A vacuum pump has a threaded port through which customers can feed purge gas. Many never use it, so each pump ships with the port shut. We need the stopper, 1,500 a year.

- Port: M5 thread in aluminium, usable to 9 mm below the surrounding flat face.
- Seal: an O-ring of 5 mm bore and 1 mm cord lies in a recess round the thread's mouth, 7 mm across and 0.75 mm deep. The stopper must cover the recess and press the ring down level with the face.
- Pressure: room air outside, a few millibar inside.
- Customers take it out with an ordinary spanner to fit their valve, and may put it back later. The aluminium thread must survive that.
- There is free space round the port for a spanner.

Air pressure pushes this stopper inwards with only 0.1 MPa × 38 mm² = 4 N, so the thread has little to do beyond holding the O-ring squeezed. The head's flat underside lands on the metal face and sets that squeeze: 1 mm of cord in 0.75 mm, or 25%, however hard the spanner is pulled.

The head is a hexagon 8 mm across flats and 3.5 mm high. It overlaps the 7 mm recess by 0.5 mm at each flat; a 7 mm hexagon would have no metal to land on there.

Under the head the shank is necked to 3.8 mm for 1.5 mm. The squeezed ring spreads inwards to less than 5 mm across and would otherwise press on the thread's crests. The neck also lets the head seat fully. The shank is 7.5 mm long, so it stops short of the end of the 9 mm thread.

It is turned from 8 mm hexagon bar, which leaves the spanner flats ready made. Free-cutting brass threads cleanly and does not seize in aluminium as another aluminium part could.

The model, in build123d:

```python
"""Purge plug."""

from collections import namedtuple
from build123d import *

DOWN = (Align.CENTER, Align.CENTER, Align.MAX)
EDGE = 0.5  # chamfer on turned edges
Screw = namedtuple("Screw", "d pitch core clear head key")
M5 = Screw(5, 0.8, 4.2, 5.5, 8.5, 4)
PLUG_AF = 8
PLUG_HEAD = 3.5
PLUG_LENGTH = 7.5
PLUG_RELIEF = (1.9, M5.d / 2, -1.5, 0)


def turned(outside, inside):
    with BuildPart() as p:
        with BuildSketch(Plane.XZ):
            Polygon(*outside, *(inside[::-1] or [(0, outside[-1][1]), (0, outside[0][1])]), align=None)
        revolve(axis=Axis.Z)
    return p.part


def ring(r0, r1, z0, z1):
    return turned([(r1, z0), (r1, z1)], [(r0, z0), (r0, z1)])


def hexagon(af, z0, z1):
    with BuildPart() as p:
        with BuildSketch(Plane.XY.offset(z0)):
            RegularPolygon(af / 2, 6, major_radius=False)
        extrude(amount=z1 - z0)
    return p.part


with BuildPart() as p:
    Cylinder(M5.d / 2, PLUG_LENGTH, align=DOWN)
    chamfer(p.edges().sort_by(Axis.Z)[0], EDGE)
    add(ring(*PLUG_RELIEF), mode=Mode.SUBTRACT)
    add(hexagon(PLUG_AF, 0, PLUG_HEAD))

result = p.part
```
